A drone's folding arm carries a motor and a geared rotor. Origin on the hinge axis, x toward the rotor, z up from the floor. It turns on a 6.2 mm boss between collars at z = 23.15 and 31.65, folding 100° clockwise from above. Open, it stops against a wall at x = -6.63, y = 6.3 to 8.4; folded, its flank meets one 8.45 mm from the axis. A sprung plunger with a 1 mm nose points at the axis from 170°, z = 27.5 to 30.7, and should click at both ends. The motor, 8 × 16 mm and 0.8 W warm, stands at x = 32.3, top at z = 34.3. Two 5 × 3 mm bushes at x = 46.5 start at z = 24.4 and 32.4, under a 25.2 mm wheel at z = 35.7. A screwed cover closes the underside at z = 25.5; its tab at the outer end, 16 mm wide and up to z = 30, takes a propeller guard. Four wires, up to 0.8 mm thick, pass the hinge at z = 25.1 to 26.9, over the whole fold, to the motor and a light in the cover. Thrust is 0.57 N; 200,000 a year.

Motor and bushes must stand parallel at exactly 14.2 mm, so one ABS moulding holds them all. It is open below and draws straight, with walls of mostly 1 mm.

At the hinge a sleeve holds a 6.45 mm bore over the arm's full 8.2 mm, to limit droop. A square heel beside it meets the wall when open. Two notches, 0.9 mm deep with 38° flanks and 100° apart, take the plunger.

The motor's socket and both seats in the bushes' tower have six crush ribs each, 0.09 mm under size across, so they grip without a tight tolerance on the whole bore. Webs tie the tower to the pod's wall and to the socket, because the gear pushes them apart.

Wheel and pinion run in open wells on top. Under the wheel four 5 mm vents, with two slots in the socket, let the propeller's air cool the motor. Three bosses take the cover's screws.

CAD program (build123d, mm):

```python
"""Arm B."""

import functools
import math
from build123d import *

ARM_LENGTH = 46.5
FOLD = 100
WALL = 1.0
DRAFT = 1.5
RIB_DRAFT = 0.6
ROUND = 0.5
SHUT_DRAFT = 3  # edges of the notches in which core and cavity shut on each other
PILOT = 1.3
BOSS = 4.0
HEEL = 6.6
PIVOT = 6.2
PIVOT_PLAY = 0.25
SLEEVE = 8.8
DETENT_ANGLE, NOTCH_DEPTH, NOTCH_FLANK, DETENT_Z = 190, 0.9, 38, 27.5
ARM_TOP, ARM_SEAM, ARM_BOTTOM, ARM_HALF, ARM_CHAMFER, ROOT_WALL = 31.5, 25.5, 23.3, 8.4, 1.3, 1.8
POD, POD_TOP, POD_DECK, LOBE, GEAR_WELL = 30.8, 38.5, 35.3, 12.2, 27
ARM_SCREW_AT = 21
POD_SCREW = (2, 10.4)
COVER_BOSS_Z = 25.9
GUARD_HALF = 8.1
GUARD_TOP = 30
WIRE_GAP_END = 7.5
WIRE_LANE = -6.2
WIRE_CLAMP = 1.3
SKIRT_BORE, SKIRT_Z = 5.6, 22.9
POD_VENT, POD_VENT_CIRCLE, SOCKET_SLOT = 5, 16, 2.2
MODULE = 0.4
PINION_TEETH = 9
WHEEL_TEETH = 62
CENTRES = MODULE * (PINION_TEETH + WHEEL_TEETH) / 2
MOTOR_AT = ARM_LENGTH - CENTRES
MOTOR = 8
MOTOR_TOP = POD_DECK - WALL
PINION_TIP = 4.6
BUSH = 5
BUSH_LENGTH = 3
BUSH_Z = (24.4, 32.4)
CRUSH = 0.09
TOWER_WAIST = (BUSH_Z[0] + BUSH_LENGTH + BUSH_Z[1]) / 2


def tan(angle):
    return math.tan(math.radians(angle))


def post(x, y, root, tip, d, draft=RIB_DRAFT):
    """A boss or core pin, d across at its tip, that widens toward its root."""
    way = Plane((x, y, root), z_dir=(0, 0, tip - root))
    if not draft:
        return Solid.make_cylinder(d / 2, abs(tip - root), way)
    return Solid.make_cone(d / 2 + abs(tip - root) * tan(draft), d / 2, abs(tip - root), way)


def drawn(outline, root, tip, draft=DRAFT):
    """An outline, true at the height root, drawn to the height tip with draft."""
    face = Pos(0, 0, root) * outline
    if (face.normal_at().Z > 0) != (tip > root):
        face = -face
    return Solid.extrude_taper(face, (0, 0, tip - root), draft) if draft else Solid.extrude(face, (0, 0, tip - root))


def flat(*corners):
    return Face(Wire.make_polygon(corners))


def rib(x0, x1, y0, y1, root, tip, draft=RIB_DRAFT):
    """A rib or slot with these sizes at its tip, that widens toward its root."""
    more = abs(tip - root) * tan(draft)
    x0, x1, y0, y1 = min(x0, x1) - more, max(x0, x1) + more, min(y0, y1) - more, max(y0, y1) + more
    return drawn(flat((x0, y0), (x1, y0), (x1, y1), (x0, y1)), root, tip, draft)


def brick(x0, x1, y0, y1, z0, z1):
    return rib(x0, x1, y0, y1, z0, z1, 0)


def club(x0, r0, x1, r1):
    """The outline round two circles on the x axis."""
    lean = (r0 - r1) / (x1 - x0)
    a, b = [[(x + r * lean, side * r * math.sqrt(1 - lean ** 2)) for side in (1, -1)] for x, r in ((x0, r0), (x1, r1))]
    return Face(Wire([Edge.make_three_point_arc(a[0], (x0 - r0, 0), a[1]), Edge.make_line(a[1], b[1]),
                      Edge.make_three_point_arc(b[1], (x1 + r1, 0), b[0]), Edge.make_line(b[0], a[0])]))


def bevelled(solid, end, size):
    """The solid with a chamfer round its top (end -1) or bottom (end 0)."""
    return solid.chamfer(size, None, solid.faces().sort_by(Axis.Z)[end].edges())


def inside_corners(part, where=lambda middle: True, least=50):
    """The edges at which two faces meet in a sharp inside corner, of those whose middle passes the test."""
    sides = {}
    for face in part.faces():
        for edge in face.edges():
            sides.setdefault(edge, []).append((face, edge))
    corners = []
    for (first, edge), (second, _) in (pair for pair in sides.values() if len(pair) == 2):
        if where(middle := edge @ 0.5):
            a, b = first.normal_at(middle), second.normal_at(middle)
            if a.get_angle(b) > least and a.cross(b).dot(edge % 0.5) < 0:
                corners.append(edge)
    return corners


COVER_SCREWS = [(ARM_SCREW_AT, 0), *[(ARM_LENGTH + POD_SCREW[0], side * POD_SCREW[1]) for side in (-1, 1)]]


def arm_bar(face, wall=0):
    """The arm's beam from its seam to its upper or lower face, or the channel inside it."""
    way = 1 if face > ARM_SEAM else -1
    outline = club(0, ARM_HALF - wall * ROOT_WALL, ARM_LENGTH - 4, ARM_HALF - wall)
    edge = ARM_CHAMFER if way > 0 else 0.7
    return bevelled(drawn(outline, ARM_SEAM, face - way * wall, 1), -(way > 0), edge - 0.5 * wall)


def pod_drum(top, wall=0):
    return Solid.make_cone(POD / 2 - wall, POD / 2 - wall - abs(top - ARM_SEAM) * tan(1.2), abs(top - ARM_SEAM), Plane((ARM_LENGTH, 0, ARM_SEAM), z_dir=(0, 0, top - ARM_SEAM)))


def wire_gap(root, tip):
    """The opening in the arm's root through which the wires pass over the whole fold; it leaves the side wall a round end."""
    middle, back = ARM_HALF - ROOT_WALL / 2 + 0.1, WIRE_GAP_END + 1.3
    with BuildSketch() as gap:
        with BuildLine():
            Polyline((back, middle + 1.2), (back, 12), (-12, 12), (-12, -3), (back, -3), (back, middle - 1.2))
            ThreePointArc((back, middle - 1.2), (WIRE_GAP_END, middle), (back, middle + 1.2))
        make_face()
    return drawn(gap.face(), root, tip, SHUT_DRAFT)


def guard_notch():
    return rib(ARM_LENGTH + 11, ARM_LENGTH + 18, -GUARD_HALF, GUARD_HALF, ARM_SEAM - 1, GUARD_TOP, SHUT_DRAFT)


def ribbed_bore(x, mouth, floor, d):
    """A drafted bore with six narrow crush ribs, which grip a part of diameter d over their whole length"""
    with BuildPart() as bore:
        add(post(x, 0, mouth, floor, d + 0.06))
        with Locations((x, 0)), PolarLocations(0, 6):
            add(brick((d - CRUSH) / 2, d, -0.3, 0.3, mouth, floor), mode=Mode.SUBTRACT)
    return bore.part


@functools.cache
def make_arm_a():
    ceiling, under_deck, low = ARM_TOP - WALL, POD_DECK - WALL, BUSH_Z[0] + 0.1
    with BuildPart() as arm:
        add(arm_bar(ARM_TOP))
        add(drawn(flat((-HEEL + 0.03, -ARM_HALF + 0.02), (0, -ARM_HALF + 0.02), (0, -3.5), (-HEEL + 0.03, -3.5)), ARM_SEAM, ARM_TOP - ARM_CHAMFER - 0.1, 1))  # heel: the stop when open
        add(bevelled(pod_drum(POD_TOP), -1, 0.3))
        add(bevelled(post(MOTOR_AT, 0, ceiling, POD_TOP, LOBE - 0.3, 1.2), -1, 0.3))
        fillet(inside_corners(arm.part, lambda p: p.X > ARM_SCREW_AT, 30), ROUND)  # where the beam runs into the pod
        add([arm_bar(ARM_TOP, WALL), pod_drum(under_deck, WALL)], mode=Mode.SUBTRACT)
        add([wire_gap(ARM_SEAM - 1, DETENT_Z), guard_notch()], mode=Mode.SUBTRACT)
        # hinge sleeve, which holds the whole bore and pilots the cover; motor socket; bearing tower, whose skirt keeps the wires from the turning washer; screw bosses
        add(bevelled(post(0, 0, ceiling + 0.3, ARM_BOTTOM, SLEEVE), 0, 0.25))
        add(post(MOTOR_AT, 0, under_deck + 0.3, low - 0.1, MOTOR + 2 * WALL + 0.1))
        add(bevelled(post(ARM_LENGTH, 0, under_deck + 0.3, SKIRT_Z, SKIRT_BORE + 2 * WALL), 0, 0.3))
        add([bevelled(post(x, y, (under_deck if y else ceiling) + 0.3, COVER_BOSS_Z, BOSS - 0.3), 0, 0.25) for x, y in COVER_SCREWS])
        # webs that brace the tower against the pod's wall and the motor socket
        heading = math.degrees(math.atan2(POD_SCREW[1], POD_SCREW[0]))
        for angle, reach, edge in ((heading, POD / 2 - 0.7, 28), (-heading, POD / 2 - 0.7, 28), (180, CENTRES - MOTOR / 2 - 0.4, 28), (0, POD / 2 - 0.7, GUARD_TOP + 0.2)):
            add(Pos(ARM_LENGTH, 0) * Rot(Z=angle) * rib(BUSH / 2 + 0.4, reach, -WALL / 2, WALL / 2, under_deck + 0.3, edge))
        # ribs across the beam, clear of the wires under them
        add([rib(x - WALL / 2, x + WALL / 2, 0.9 - ARM_HALF, ARM_HALF - 0.9, ceiling + 0.1, DETENT_Z) for x in (0, WIRE_GAP_END + 1.5, ARM_SCREW_AT, MOTOR_AT - 3.2)])
        fillet(inside_corners(arm.part, lambda p: abs(p.Z - ceiling) < 0.01 or abs(p.Z - under_deck) < 0.01), ROUND)
        # the propeller's wash passes the wheel, these vents and the socket's slots, and leaves by slits in the cover
        with Locations((ARM_LENGTH, 0)), PolarLocations(POD_VENT_CIRCLE / 2, 4, start_angle=45):
            add(post(0, 0, under_deck - ROUND, POD_TOP, POD_VENT, 0), mode=Mode.SUBTRACT)
        add([Pos(MOTOR_AT, 0) * Rot(Z=angle) * rib(MOTOR / 2 - 1, MOTOR / 2 + 1.6, -SOCKET_SLOT / 2, SOCKET_SLOT / 2, ARM_BOTTOM, under_deck - 1.5) for angle in (-32, 32)], mode=Mode.SUBTRACT)
        # fork that grips the wires, so that folding does not pull on their solder joints
        for y0, y1 in ((0.85 - ARM_HALF, WIRE_LANE - WIRE_CLAMP / 2), (WIRE_LANE + WIRE_CLAMP / 2, WIRE_LANE + 3)):
            add(rib(ARM_SCREW_AT - 0.55, ARM_SCREW_AT + 0.55, y0, y1, ceiling + 0.1, ARM_SEAM))
        # open wells of wheel and pinion
        add([post(ARM_LENGTH, 0, POD_TOP + 1, POD_DECK, GEAR_WELL, 1), post(MOTOR_AT, 0, POD_TOP + 1, POD_DECK, LOBE - 2.6, 1)], mode=Mode.SUBTRACT)
        fillet(inside_corners(arm.part, lambda p: abs(p.Z - POD_DECK) < 0.01), ROUND)
        # bores, each with a lead-in
        add([post(0, 0, ARM_BOTTOM, ARM_TOP - WALL / 2, PIVOT + PIVOT_PLAY), post(0, 0, ceiling, ARM_TOP, PIVOT + PIVOT_PLAY, 0),
             post(0, 0, ARM_TOP + 0.1, ARM_TOP - 0.4, PIVOT, 45), post(0, 0, ARM_BOTTOM - 0.1, ARM_BOTTOM + 0.45, PIVOT, 45)], mode=Mode.SUBTRACT)
        add([ribbed_bore(MOTOR_AT, ARM_BOTTOM, MOTOR_TOP, MOTOR), post(MOTOR_AT, 0, low - 0.2, low + 0.6, MOTOR - 0.2, 20),
             post(MOTOR_AT, 0, MOTOR_TOP, POD_DECK, PINION_TIP + 0.9, 0)], mode=Mode.SUBTRACT)
        add(post(ARM_LENGTH, 0, SKIRT_Z, low, SKIRT_BORE), mode=Mode.SUBTRACT)
        add([ribbed_bore(ARM_LENGTH, low, BUSH_Z[0] + BUSH_LENGTH, BUSH), post(ARM_LENGTH, 0, low - 0.1, low + 0.5, BUSH - 0.2, 20),
             ribbed_bore(ARM_LENGTH, POD_DECK, BUSH_Z[1], BUSH), post(ARM_LENGTH, 0, POD_DECK + 0.1, POD_DECK - 0.5, BUSH - 0.2, 20),
             *(post(ARM_LENGTH, 0, end, TOWER_WAIST, BUSH - 1.2, 2) for end in (low, POD_DECK))], mode=Mode.SUBTRACT)
        add([post(x, y, COVER_BOSS_Z, ceiling, PILOT) for x, y in COVER_SCREWS], mode=Mode.SUBTRACT)
        # detent notches for the open and the folded arm
        apex, spread = ARM_HALF - NOTCH_DEPTH, 1.2 / tan(NOTCH_FLANK)
        with Locations(Rot(Z=DETENT_ANGLE), Rot(Z=DETENT_ANGLE - FOLD)):
            add(drawn(flat((apex, 0), (apex + 1.2, -spread), (apex + 1.2, spread)), ARM_TOP + 0.1, DETENT_Z - 0.5, RIB_DRAFT), mode=Mode.SUBTRACT)
    return arm.part


with BuildPart() as arm:
    add(mirror(make_arm_a(), Plane.XZ, mode=Mode.PRIVATE))

result = arm.part
```
